We need the upper side plate of a grapple jaw. Datum: pivot axis and the jaw's mid-height; x along the jaw.

At the root its inner face must be at z 76, and a shim and thrust washer start at z 88.7. A 50 mm stub pin sits at (0, 0) and can load it with 98 kN, acting about 38 mm outside the plate's middle. A 35 mm crank pin sits at (-72, -22). Both are kept from turning by M10 screws, at (0, -48) and (-67, 16). An 88.9 mm heel tube ends against the plate at (-32, 106).

The gripping face is 112 mm high and 9.5 mm thick. Its front runs through (118, -45), (223, -45), (389, -112) and (482, -217), and the plate must back it. From x 200 outward the jaw passes through a window 136 mm high. 60 a year, outdoors.

The plate must be wide apart from its twin at the pins and close to it behind the face, so it is joggled: 51 mm inward between x 76 and 196. Beyond that its outer face is at z 37.7, well inside the window's 68, and it backs the face part way between middle and edge.

The stub decides the material. Its load has a lever of 38 mm, so 3.7 kN m bends the plate out of its plane, by an estimated 440 to 610 MPa. S355 would yield. Wear steel of 450 HB in 12.7 mm holds, and needs preheat for welding.

The blank is laser-cut and folded on the brake. The pin holes are drilled in line through the welded jaw, since neither folding nor welding would leave them true. A 68 mm hole, smaller than the tube, leaves a ledge for its weld. Outward, the plate follows the back of the face as a rib that tapers to 18 mm and ends 44 mm short of the tip.

The part in FreeCAD (millimetres):

```python
"""Upper single top plate."""

import math
import FreeCAD as App
import Part
from FreeCAD import Vector

T10 = 9.53
T13 = 12.7
BEND_R = {T10: 30, T13: 40}  # inside radius by thickness
SEAM = 0.1  # root gap where a cut edge meets a curved or folded face
M10 = 10


class Wheel(tuple):
    """A round (x, y, r) that an outline runs about."""


def polar(r, angle, about=(0, 0)):
    return about[0] + r * math.cos(math.radians(angle)), about[1] + r * math.sin(math.radians(angle))


def heading(a, b):
    return math.degrees(math.atan2(b[1] - a[1], b[0] - a[0]))


PIVOT_PIN = 50
CRANK_PIN = 35
FLAG_SCREW = M10
PIVOT_REACH, CRANK_REACH = 48, 38  # from each pin to its flag's screw
JAW_GAP, JAW_RIB, JAW_ROOT, JAW_SHORT = 76, 25, 118, 44
CRANK_R = 75
SINGLE_CRANK = polar(CRANK_R, 197)
SINGLE_HEEL = (-32, 106)
HEEL_HOLE = 68
HEEL_LOBE = 64
SINGLE_FLAG_WAY = 270
SINGLE_CRANK_WAY = heading(SINGLE_CRANK, SINGLE_HEEL) + 10
SINGLE_FACE = [(223, -45), (389, -112), (482, -217)]  # its front, from the first bend on
SINGLE_RAMP = (76, 196)
SINGLE_BACK, RIB_TIP = [(58, 92), (212, 92, 25), (420, -62, 150)], 18


def outline(*corners):
    """A plate's outline, anticlockwise: corners (x, y), rounded corners (x, y, radius), and Wheels that it runs about."""
    radii = [c[2] if isinstance(c, Wheel) else 0 for c in corners]
    ways = []
    for k, a in enumerate(corners):
        n = (k + 1) % len(corners)
        b = corners[n]
        ways.append(heading(a, b) + math.degrees(math.asin((radii[k] - radii[n]) / math.dist(a[:2], b[:2]))))

    runs = []  # the points at each corner: one if sharp, three on an arc if round
    for k, c in enumerate(corners):
        before, after = ways[k - 1], ways[k]
        if isinstance(c, Wheel):
            wrap = (after - before) % 360
            points = [polar(c[2], before - 90 + wrap * part, c) for part in (0, 0.5, 1)]
        elif len(c) == 3:
            bend = (after - before + 180) % 360 - 180
            r = math.copysign(c[2], bend)
            centre = polar(r / math.cos(math.radians(bend / 2)), before + bend / 2 + 90, c)
            points = [polar(r, before - 90 + bend * part, centre) for part in (0, 0.5, 1)]
        else:
            points = [c]
        runs.append([Vector(p[0], p[1], 0) for p in points])

    edges = []
    for k, run in enumerate(runs):
        if len(run) == 3:
            edges.append(Part.Arc(*run).toShape())
        edges.append(Part.LineSegment(run[-1], runs[(k + 1) % len(runs)][0]).toShape())
    return Part.Face(Part.Wire(edges))


def beside(path, t, d):
    """The line at d to the left of a folded plate's path, with its radii; the metal, t thick, lies left of the path."""
    ways = [heading(a, b) for a, b in zip(path, path[1:])]
    line = [polar(d, ways[0] + 90, path[0])]
    for point, before, after in zip(path[1:], ways, ways[1:]):
        bend = (after - before + 180) % 360 - 180
        line.append((*polar(d / math.cos(math.radians(bend / 2)), before + bend / 2 + 90, point), BEND_R[t] + (t - d if bend > 0 else d)))
    return [*line, polar(d, ways[-1] + 90, path[-1])]


def strip(path, t):
    """The section of a folded plate."""
    return outline(*beside(path, t, 0), *reversed(beside(path, t, t)))


def hole(d, centre):
    return Part.makeCylinder(d / 2, 200, Vector(centre[0], centre[1], 0))


# The side plate seen from the side, as (x, z), with the metal left of the path
start, end = SINGLE_RAMP
joggle = [(-200, JAW_GAP), (start, JAW_GAP), (end, JAW_RIB), (700, JAW_RIB)]
section = strip(joggle, T13)
section.rotate(Vector(0, 0, 0), Vector(1, 0, 0), 90)
section.translate(Vector(0, -300, 0))
folded = section.extrude(Vector(0, 600, 0))

seam = beside([(JAW_ROOT, SINGLE_FACE[0][1]), *SINGLE_FACE], T10, T10 + SEAM)
way = heading(*SINGLE_FACE[1:])
tip = polar(-JAW_SHORT, way, seam[3])
shape = outline(
    Wheel((*SINGLE_CRANK, 42)),
    Wheel((0, -4, 62)),
    (SINGLE_BACK[0][0], seam[0][1]),
    seam[1],
    seam[2],
    tip,
    (*polar(RIB_TIP, way + 90, tip), 10),
    *reversed(SINGLE_BACK),
    Wheel((*SINGLE_HEEL, HEEL_LOBE)),
)
screws = [polar(PIVOT_REACH, SINGLE_FLAG_WAY), polar(CRANK_REACH, SINGLE_CRANK_WAY, SINGLE_CRANK)]

plate = folded.common(shape.extrude(Vector(0, 0, 200)))
result = plate.cut([
    hole(PIVOT_PIN, (0, 0)),
    hole(HEEL_HOLE, SINGLE_HEEL),
    hole(CRANK_PIN, SINGLE_CRANK),
    *[hole(FLAG_SCREW, screw) for screw in screws],
])
Part.show(result)
```
